A robot's folding leg pivots at its ankle between two uprights on a steel deck. This is the left upright. It alone takes the ankle drive's torque; the other one only carries a bearing.

Measured from the ankle axis and from the upright's inner face:

- Drive output: a spigot 92 mm across that stands 1.5 mm past the inner face, with eight M8 threads on a 72 mm circle, one of them straight behind the axis, and a 5 mm dowel on the same circle, 22.5° above that one.
- Cables leave the drive along the axis through a 17 mm tube.
- Deck: its top is 101 mm below the axis. Screws come up through it 11 mm out from the inner face, at 62 and 22 mm in front of the axis and 28 and 72 mm behind it. They are M8 and locate the upright.
- Torque: 453 N m at peak, either way.
- A cover leaves 75 mm above the axis and 35 mm outward.

Indoors; 100 a year.

All the torque enters at a bolt circle and leaves through a row of screws in the foot, so a plain thick plate does the job. It is milled from 6061-T6. The foot's threads are then drilled in a jig.

The plate is 22 mm thick. Strength would allow less: at the foot 453,000 / (22 × 164² / 6) is only about 5 MPa. The screws need the thickness. An M8 in the edge keeps 7 mm of metal on each side, and the drive's screw heads sink 9 mm with 11.5 mm left beneath them.

The foot runs from 76 mm in front of the axis to 88 mm behind it. When the plate tips on the foot's edge, the farthest screw sees 453,000 × 148 / 35,800 = 1.9 kN, easy for an M8 with 15 mm of thread.

From the foot, straight sides run tangent into a 64 mm radius round the axis, inside the cover. A 92 mm recess, 1.5 mm deep, centres the plate on the drive, and a 22 mm hole lets the cables out.

The model, in FreeCAD:

```python
"""Left cheek, the left upright. The origin lies on the ankle axis in the inner face; X runs toward the back, Y up and Z outward."""

import math
import FreeCAD as App
import Part
from FreeCAD import Vector

ANKLE = Vector(0, -160, 376)  # in the robot: x to the left, y toward the back, z up from the ground
PITCH = {2: 0.4, 2.5: 0.45, 3: 0.5, 4: 0.7, 5: 0.8, 6: 1, 8: 1.25, 10: 1.5, 16: 1.5}
CLEAR = {2: 2.4, 2.5: 2.9, 3: 3.4, 4: 4.5, 5: 5.5, 6: 6.6, 8: 9, 10: 11}
PILOT = 1.5  # height of a drive's spigot, and depth of the recess that takes it


def ring(circle, count, z=0, start=0):
    """Points of a bolt circle."""
    angles = [math.radians(start + 360 * k / count) for k in range(count)]
    return [Vector(circle / 2 * math.cos(a), circle / 2 * math.sin(a), z) for a in angles]


def tapped(at, along, d, depth):
    """A blind thread; the drill's full diameter goes three pitches past it."""
    core, deep = d - PITCH[d], depth + 3 * PITCH[d]
    thread = Part.makeCylinder(d / 2, depth + 0.5, at - along * 0.5, along)
    drill = Part.makeCylinder(core / 2, deep, at, along)
    tip = Part.makeCone(core / 2, 0, 0.3 * core, at + along * deep, along)
    return thread.fuse([drill, tip]).removeSplitter()


# the drive's output
out_d, out_bolt, out_circle, out_bolts = 92, 8, 72, 8
dowel = 5

DECK_Z = 265
DECK_T = 10
DECK_TOP = DECK_Z + DECK_T
CHEEK_T = 22
CHEEK_SCREWS = (-62, -22, 28, 72)
CHEEK_LOW = DECK_TOP - ANKLE.z
CHEEK_R, CHEEK_FOOT = 64, (-76, 88)


def cheek_outline():
    """X runs toward the back."""
    feet = [Vector(y, CHEEK_LOW, 0) for y in CHEEK_FOOT]
    tangents = []
    for p in feet:
        a = math.atan2(p.y, p.x) + math.copysign(math.acos(CHEEK_R / p.Length), p.x)
        tangents.append(Vector(CHEEK_R * math.cos(a), CHEEK_R * math.sin(a), 0))
    sides = Part.makePolygon([tangents[0], *feet, tangents[1]])
    top = Part.Arc(tangents[1], Vector(0, CHEEK_R, 0), tangents[0]).toShape()
    return Part.Face(Part.Wire([*sides.Edges, top]))


def cheek_holes():
    feet = [tapped(Vector(y, CHEEK_LOW, CHEEK_T / 2), Vector(0, 1, 0), 8, 20) for y in CHEEK_SCREWS]
    heads = [Part.makeCylinder(14 / 2, 9 + 0.5, p) for p in ring(out_circle, out_bolts, CHEEK_T - 9)]
    screws = [Part.makeCylinder(CLEAR[out_bolt] / 2, CHEEK_T + 1, p) for p in ring(out_circle, out_bolts, -0.5)]
    dowel_point = ring(out_circle, 1, -0.5, 180 / out_bolts)[0]
    pin = Part.makeCylinder(dowel / 2, CHEEK_T + 1, dowel_point)
    middle = Part.makeCylinder(22 / 2, CHEEK_T + 1, Vector(0, 0, -0.5))
    return [*feet, *heads, *screws, pin, middle]


def pilot_cut():
    recess = Part.makeCylinder(out_d / 2, PILOT)
    mouth = Part.makeCone((out_d + 1) / 2, out_d / 2, 0.5)
    return recess.fuse(mouth).removeSplitter()


cheek = cheek_outline().extrude(Vector(0, 0, CHEEK_T))
corners = [e for e in cheek.Edges if e.BoundBox.YMax < CHEEK_LOW + 0.1 and e.BoundBox.ZLength > CHEEK_T / 2]
cheek = cheek.makeFillet(3, corners)
cheek = cheek.cut(pilot_cut())
for hole in cheek_holes():
    cheek = cheek.cut(hole)

result = cheek.removeSplitter()
Part.show(result)
```
